This is the load surface of a driverless truck's single fork. It slides under dollies and lifts them, while a fixed leg with castors stays on the floor beneath it.

Datum: middle of the heel edge, on the top surface; y to the tip, z up.

- Load: 2,943 N, centred at y = 345. A stiff dolly may bear only at heel and tip.
- Dolly entry: 340 mm wide.
- Support: two upright arms, 15.9 mm thick, inner faces at x = ±76.2, from the heel to y = 328. Their height can be set to suit.
- Castors below: swivels at x = ±90, y = 387, sweeping a 48 mm radius.
- The leg between the skirts is 282 mm wide from the heel to y = 335.
- The leg's highest point comes to z = −7.4 when the fork is down, and the floor to −75. Keep 10 mm off the floor.
- A sensor on the leg ends at y = 476 and needs cover. Nothing may pass y = 550.

300 a year.

The arms stop at 328 mm, but the load's centre lies beyond them, so the deck must carry itself over the last 152 mm. At worst the tip takes 2,943 × 345 / 480 = 2,115 N, which makes 321 Nm at the arms' ends.

A flat plate has at most the 7.4 mm between top surface and leg, and even that would see 117 MPa. An inverted tray is much stronger. It is S235, 4.76 mm thick, with both sides bent down to 60 mm overall. Its section modulus is about 9,700 mm³, so the stress is 33 MPa, and 2.6 mm stays free above the leg while the fork is empty. Lowered under load, the fork sags until the deck rests on the leg.

The tray is 300 mm wide. That leaves 20 mm on each side in the dolly's entry, and inside each skirt 7 mm to the swinging castor and 4.2 mm to the leg. It is 480 mm long, just enough to cover the sensor. The skirts end 15 mm off the floor, and about 12 mm at the tip when the loaded deck rests on the leg.

Laser cutting and two bends of 5 mm radius make it in one piece, ready to weld to the arms. Each skirt also has two 4.5 mm holes.

The part in CadQuery (millimetres):

```python
"""Fork deck. An inverted tray, built upside down."""

import cadquery as cq

STOUT, STOUT_R = 4.76, 5
FORK_W = 300
FORK_L = 480
FORK_H = 60
HEEL_Y = 110
FORK_Z = 80
SKIRT_HOLES, SKIRT_HOLE_D = ((150, 58), (503, 67)), 4.5


inside = (
    cq.Workplane("XY", origin=(0, 0, STOUT))
    .box(FORK_W - 2 * STOUT, FORK_L, FORK_H - STOUT, centered=(True, False, False))
    .edges("|Y and <Z")
    .fillet(STOUT_R)
)
holes = (
    cq.Workplane("YZ")
    .pushPoints([(y - HEEL_Y, FORK_Z - z) for y, z in SKIRT_HOLES])
    .circle(SKIRT_HOLE_D / 2)
    .extrude(FORK_W, both=True)
)
deck = (
    cq.Workplane("XY")
    .box(FORK_W, FORK_L, FORK_H, centered=(True, False, False))
    .edges("|Y and <Z")
    .fillet(STOUT + STOUT_R)
    .cut(inside)
    .cut(holes)
)

result = deck
```
